At the end of a welding robot's wrist, a lid closes a round housing that holds a circuit board, and the joint between them has to keep out dust and splashed water to IP54. The lid's central boss, 82.6 mm in diameter, seats metal to metal on the housing's end face. Round the boss, a clear light ring under the lid stops 1 mm short of that same face. Housing and light ring are both 89 mm outside, and nothing may stand out beyond them. The seal goes into this 1 mm gap, must not lift the lid off its seat, and should stay in place while the lid is fitted. We build 300 a year.

The lid must land on metal, so the seal has to give way easily. A solid rubber ring would push back hard on the light ring; closed-cell foam does not.

I take 1.5 mm foam, which the 1 mm gap squeezes by a third. The ring is 84 mm inside, 0.7 mm clear of the boss all round, and 88 mm outside, 0.5 mm in from the housing's edge. That leaves a sealing face 2 mm wide.

It is die cut from sheet with adhesive on one side. The adhesive holds so narrow a ring round and in place on the housing while the lid comes down.

The ring needs this room at both edges. Nothing centres it on the housing's flat face, and soft foam is cut and laid only to a few tenths of a millimetre: with 0.15 mm of room, the boss could land on foam instead of metal, and outside, with no room at all, the squeezed foam would bulge past the housing.

The part in CadQuery (millimetres):

```python
"""Tool gasket."""

import cadquery as cq

LINK_D = 90  # outside
TOOL_BOSS_R = 41.3
TOOL_GASKET_T = 1.5

bore = 2 * TOOL_BOSS_R + 1.4  # 0.7 clear of the boss, as the foam is laid by hand
outside = LINK_D - 2  # 0.5 in from the housing's edge, for the squeezed foam's bulge
height = TOOL_GASKET_T

result = cq.Workplane("XY").circle(outside / 2).circle(bore / 2).extrude(height)
```
